The sweeping roller of a robot vacuum needs a body that carries its rubber blades and bristle strips.

- Length 159 mm; turns at 1,200 rpm with up to 0.13 N m.
- Six strips, 60° apart, are glued on. Their feet are shaped to an 18 mm cylinder. Each strip is a chevron that winds 80° from the middle to either end.
- Each strip has six pegs of 2.2 mm, reaching 2.4 mm below the cylinder, at 14, 38 and 64 mm to both sides of the middle. They lie 26° before, 1° before and 25° after the strip's mean direction, and all six point parallel to that direction.
- An end plug of 14.54 mm, 8 mm long, is glued into each end.
- It must run true, be light, and stand hair, grit and damp.
- 60,000 a year.

Torque hardly matters: 130 N mm on a tube of 18 and 14.6 mm gives 0.2 MPa. Straightness and cheap peg holes decide the shape.

I mould an ABS tube, parted along its axis, with a core drawn from each end. The cores leave a 2 mm web in the middle, so each needs draft over only half the length. The wall grows from 1.7 mm at the ends to 2.5 mm at the web. The bore ends at 14.6 mm, which leaves the plugs a thin glue gap.

The 36 peg holes point in six directions, and a mould in two halves could not release them. They are drilled afterwards. Because the pegs of a strip are parallel, each row is drilled in one position, and the tube is indexed six times. The 2.2 mm holes go right through the wall, so no depth has to be held.

CAD program (CadQuery, mm):

```python
"""Roller core."""

import math
import cadquery as cq

DRAFT = 0.6
BLEND = 1
CORE_R = 9
ROLLER_HALF = 79.5
ROLLER_ROWS = 3
ROLLER_TWIST = 80
ROW_PEG_D = 2.2
ROW_PEG_Z = (14, 38, 64)
SLOPE = math.tan(math.radians(DRAFT))


def polar(r, angle):
    return r * math.cos(math.radians(angle)), r * math.sin(math.radians(angle))


def roller_bore():
    r, end = CORE_R - 1.7, ROLLER_HALF + 12
    return (
        cq.Workplane("XZ")
        .polyline([(0, 1), (r - SLOPE * (ROLLER_HALF - 1), 1), (r + 12 * SLOPE, end), (0, end)])
        .close()
        .revolve(360, (0, 0), (0, 1))
        .faces("<Z")
        .edges()
        .fillet(BLEND)
    )


def row_pegs():
    """Where the pegs of a row meet the core's face; they all point along the row's x."""
    return [(*polar(CORE_R, ROLLER_TWIST * (z / (ROLLER_HALF - 1) - 0.5)), way * z) for way in (1, -1) for z in ROW_PEG_Z]


def pegs(above, depth):
    return [
        cq.Workplane("YZ", origin=(x + above, y, z)).circle(ROW_PEG_D / 2).extrude(-(above + depth))
        for x, y, z in row_pegs()
    ]


def roller_tube():
    bore = roller_bore()
    return (
        cq.Workplane("XY")
        .circle(CORE_R)
        .extrude(ROLLER_HALF, both=True)
        .cut(bore)
        .cut(bore.mirror("XY"))
    )


core = roller_tube()
for peg in pegs(1, 5):
    for k in range(2 * ROLLER_ROWS):
        core = core.cut(peg.rotate((0, 0, 0), (0, 0, 1), k * 180 / ROLLER_ROWS))

result = core
```
